A sheet is needed to part an electrolyzer's live copper collector, at up to 285 V, from the earthed 338 × 275 mm plate above it, with at least 6.3 mm of creepage, while up to 498 kN of clamping force passes through. From the common centre, it lets through twelve 26 mm rod sleeves at x = ±130, y = 0 and ±65, and at y = ±107, x = 0 and ±77; 6 mm guide pins at (104, 60) and (−104, −45); and oblong plastic liners, 178 × 24 mm at y = ±69 and 18 × 34 mm at (−101, 24.5). The collector covers 224 × 178 mm but stands 3.5 mm off the liners, with edges broken by 0.4 mm, and its 100 mm wide tab runs out under the plate's edge toward −x and bends down from x = −178; it is 5 to 80 °C, and 100 are made a year. The collector has 6.2 mm holes for the pins, and a 30 mm hole in its tab for the sleeve at (−130, 0). Round the pins and the three sleeves at x = −130, the plate's underside is bored back 4 mm deep, 15 mm and 35 mm across.

Clamping force and voltage meet in this sheet. Glass-epoxy G10 takes both: the collector presses on it with about 498,000 / 27,000 = 18 MPa. At 100 a year it is routed from flat sheet.

Creepage at the liners sets the thickness. From the copper to the sheet's edge is 3.5 − 0.15 + 0.4 = 3.75 mm, and 3 mm of thickness makes 6.75 mm. A 2.5 mm sheet would give 6.25 mm, too little. For the same reason the windows fit closely, with 0.15 mm round each liner.

At the tab, a plain edge would leave only the sheet's thickness between copper and plate. A tongue therefore reaches 14 mm beyond the plate, for 14 + 3 = 17 mm. It tapers from 148 to 134 mm, wider than the tab all the way. Elsewhere the sheet covers the plate to within 0.5 mm of its edge. Holes of 26.5 and 6.2 mm fit the sleeves and pins. At the pins the sheet alone would give only 3 mm of creepage; the plate's 4 mm deep bores make it 3 + 4 = 7 mm. At the three sleeves by the tab, the copper ends 15 − 13.25 = 1.75 mm from the sheet's holes, and the bores make 1.75 + 0.4 + 3 + 4 = 9.15 mm.

CAD program (build123d, mm):

```python
"""Upper insulator."""

from build123d import *

ROD_X, ROD_Y = 130, 107
ROD_PITCH_X, ROD_PITCH_Y = 77, 65
END_RODS = [(side * ROD_X, k * ROD_PITCH_Y) for side in (-1, 1) for k in (-1, 0, 1)]
SIDE_RODS = [(k * ROD_PITCH_X, side * ROD_Y) for side in (-1, 1) for k in (-1, 0, 1)]
RODS = END_RODS + SIDE_RODS
ROD_HOLE = 26.5
INSULATOR_T, INSULATOR_INSET = 3, 0.5
TONGUE_OUT, TONGUE_ROOT_W, TONGUE_TIP_W, TONGUE_ROOT_R = 14, 148, 134, 5
WATER_HOLE, WATER_HOLES, WATER_PITCH, WATER_Y = 12, 8, 22, 69  # supply and return channels
WATER_SPAN = (WATER_HOLES - 1) * WATER_PITCH
GAS_HOLE, GAS_X, GAS_Y = 6, -101, ROD_PITCH_Y / 2  # hydrogen channel
GAS_SPAN = 16
GAS_MIDDLE = (GAS_X, GAS_Y - GAS_SPAN / 2)
GUIDE_HOLE = 6.2
GUIDES = [(104, 60), (-104, -45)]  # uneven, so that a layer fits one way only
LINER_WALL, LINER_PLAY = 6, 0.15
HEAD_L = 338
HEAD_W = 275
HEAD_CORNER = 10


def cropped_rectangle(length, width, corner):
    with BuildSketch() as outline:
        Rectangle(length, width)
        chamfer(outline.vertices(), corner)
    return outline.sketch


def galleries():
    return Locations((0, -WATER_Y), (0, WATER_Y))


def liner_windows(room=LINER_PLAY):
    rim = 2 * (LINER_WALL + room)
    with BuildSketch() as windows:
        with galleries():
            SlotCenterToCenter(WATER_SPAN, WATER_HOLE + rim)
        with Locations(GAS_MIDDLE):
            SlotCenterToCenter(GAS_SPAN, GAS_HOLE + rim, rotation=90)
    return windows.sketch


def insulator_outline(length, width, corner):
    """It covers its end plate, and a tongue lengthens the creepage from the tab."""
    root, tip = INSULATOR_INSET - length / 2, -length / 2 - TONGUE_OUT
    with BuildSketch() as outline:
        add(cropped_rectangle(length - 2 * INSULATOR_INSET, width - 2 * INSULATOR_INSET, corner))
        Polygon((root, TONGUE_ROOT_W / 2), (tip, TONGUE_TIP_W / 2), (tip, -TONGUE_TIP_W / 2), (root, -TONGUE_ROOT_W / 2), align=None)
        fillet(outline.vertices().group_by(Axis.X)[1].sort_by(Axis.Y)[1:-1], TONGUE_ROOT_R)
        with Locations(RODS):
            Circle(ROD_HOLE / 2, mode=Mode.SUBTRACT)
        with Locations(GUIDES):
            Circle(GUIDE_HOLE / 2, mode=Mode.SUBTRACT)
    return outline.sketch


with BuildPart() as insulator:
    extrude(insulator_outline(HEAD_L, HEAD_W, HEAD_CORNER), INSULATOR_T)
    extrude(liner_windows(), INSULATOR_T, mode=Mode.SUBTRACT)

result = insulator.part
```
